- One of two upright plates, front and rear, that carry a robot's upper body on top of a link which swings 20° each way. The body stays level.
- Datum: the pivot axis, x sideways, z up.
- Pivot: a flanged bearing housing with a 50 mm pilot and four M5 screws on a 60 mm circle.
- Levelling strap: a 16 mm pin at x = 125, z = 55, in the front plate only.
- The torso's deck, 116 mm wide, lies on top at z = 132.
- Keep clear of two 16 mm rods of the link. They swing 74 mm from the pivot, one on each side, from 22° below to 18° above horizontal.
- Load: 38 kg, and 20 Nm sideways from an outstretched arm. The strap resists that on a lever of 99 mm at full lean.
- Indoors. 2 plates a year.

The strap pulls 20 / 0.099 = 200 N, so strength hardly matters. The job is to hold pivot, strap pin and deck in their places. A flat plate does that: laser-cut from 10 mm 7075-T6, with the pilot and pin bores finished on the mill.

The foot is round, 36 mm in radius, which leaves 3.5 mm outside the housing's threads. Above it the plate stays within x = -58 and 50 beside the swinging rods, so at least 4 mm remain at full lean. An arm 46 mm high reaches out to the strap pin. At its root, 75 mm from the pin, 200 N gives 15 Nm and about 4 MPa.

The deck is held by two M6 screws in the top edge at x = ±40. In 10 mm the thread keeps 2 mm on either side, so I don't go thinner. Both plates get the strap hole, though the rear one doesn't use it. That way there is one drawing.

The model, in CadQuery:

```python
"""Pedestal plate, drawn lying flat: y here is the brief's z, and z runs through the thickness from its middle."""

from math import acos, atan2, cos, hypot, sin
import cadquery as cq

PITCH = {6: 1}
TAP_DEPTH = {6: 15}
PLATE = 10
HEAD_R = 36
PILOT_D = 50
BOLT_CIRCLE = 60
STRAP_PIN = (125, 55)
STRAP_PIN_D = 16
SMALL_HOLE_D = 8
PEDESTAL_TOP = 132
PEDESTAL_HALF = 58
PEDESTAL_EDGE = [(0, 0, HEAD_R), (50, 10), (50, 42), (141, 50, 8), (141, 80, 8), (PEDESTAL_HALF, 88), (PEDESTAL_HALF, PEDESTAL_TOP), (-PEDESTAL_HALF, PEDESTAL_TOP),
                 (-PEDESTAL_HALF, 80), (-35, 56), (-35, 40), (-PEDESTAL_HALF, 40), (-PEDESTAL_HALF, 20)]
PEDESTAL_HOLES, DECK_SCREW_X = [(0, 55), (0, 75)], (-40, 40)


def belt(*wheels):
    """The outline that a taut belt takes anticlockwise round wheels (x, y, radius): no radius is a corner, a negative one a hollow."""
    wheels = [(*wheel, 0)[:3] for wheel in wheels]
    runs = []
    for (x0, y0, r0), (x1, y1, r1) in zip(wheels, wheels[1:] + wheels[:1]):
        out = atan2(y1 - y0, x1 - x0) - acos((r0 - r1) / hypot(x1 - x0, y1 - y0))
        runs.append(((x0 + r0 * cos(out), y0 + r0 * sin(out)), (x1 + r1 * cos(out), y1 + r1 * sin(out))))
    outline = cq.Workplane("XY").moveTo(*runs[0][0])
    for (_, end), (onward, _) in zip(runs, runs[1:] + runs[:1]):
        outline = outline.lineTo(*end)
        if hypot(onward[0] - end[0], onward[1] - end[1]) > 1e-6:
            outline = outline.tangentArcPoint(onward, relative=False)
    return outline.close()


def tapped(size):
    """Tool for a blind tapped hole, sunk along -y from the origin; the drill runs three pitches past the thread."""
    depth, core = TAP_DEPTH[size], round(size - PITCH[size] + 0.01, 1)
    floor = depth + 3 * PITCH[size]
    return (
        cq.Workplane("XY")
        .polyline([(0, 0), (size / 2, 0), (size / 2, -depth), (core / 2, -depth), (core / 2, -floor), (0, -floor - 0.3 * core)])
        .close()
        .revolve(360, (0, 0, 0), (0, 1, 0))
    )


part = (
    belt(*PEDESTAL_EDGE)
    .pushPoints([(0, 0)]).circle(PILOT_D / 2)
    .polarArray(BOLT_CIRCLE / 2, 45, 360, 4).circle(5 / 2)
    .pushPoints([STRAP_PIN]).circle(STRAP_PIN_D / 2)
    .pushPoints(PEDESTAL_HOLES).circle((SMALL_HOLE_D + 0.5) / 2)
    .extrude(PLATE / 2, both=True)
)
for x in DECK_SCREW_X:
    part = part.cut(tapped(6).translate((x, PEDESTAL_TOP, 0)))

result = part
```
